The dust bin of a robot vacuum has a lift-off lid. Air leaking in at that joint would be lost at the brush, so the joint needs a seal.

- Bin rim: 206 x 75 mm outside, wall 2.5 mm; outer corner radii 18 at the front and 4 at the rear.
- The closed lid stands 2 mm above the rim.
- A frame under the lid drops inside the bin along the front and both ends, 3.1 mm in from the rim's outer edge.
- Only two snap latches, one at each short end, hold the lid. The seal must not bow it between them.
- Up to 12,000 Pa of suction inside.
- The seal stays with the lid when it is lifted off. Fine dust; the bin is opened weekly.
- 200,000 a year.

Two latches can press only lightly along a joint more than half a metre long, so softness matters most. The ring touches about 535 x 2.5 = 1,340 mm² of rim. Every 10 kPa of foam pressure therefore costs the latches 13 N. A soft microcellular foam keeps that low, where a solid rubber ring would bow the lid.

The foam is 3 mm thick and is squeezed to the 2 mm gap. A third of its thickness is enough to follow an uneven moulding. Suction then draws the lid down on to it, so the seal tightens as the fan runs.

The ring is 3 mm wide. It overlaps the rim by 0.1 mm outside and 0.4 mm inside, and stays 0.2 mm clear of the lid's frame, which guides it along the front and the ends when it is glued on. The rear has no frame, so a gluing nest must hold the ring straight there, along the lid's rear edge. It is a flat shape with no features, cut from sheet on a steel-rule die.

The part in CadQuery (millimetres):

```python
"""Lid gasket."""

import cadquery as cq

BIN_X = 103
BIN_REAR = 45
BIN_FRONT = 120
BIN_CORNER = 18
GASKET_T = 3


def bin_block(grow=0):
    x, rear, front = BIN_X + grow, BIN_REAR - grow, BIN_FRONT + grow
    return (
        cq.Workplane("XY", origin=(0, rear, 0))
        .box(2 * x, front - rear, GASKET_T, centered=(True, False, False))
        .edges("|Z and <Y")
        .fillet(4 + grow)
        .edges("|Z and >Y")
        .fillet(BIN_CORNER + grow)
    )


result = bin_block(0.1).cut(bin_block(0.1 - GASKET_T))
```
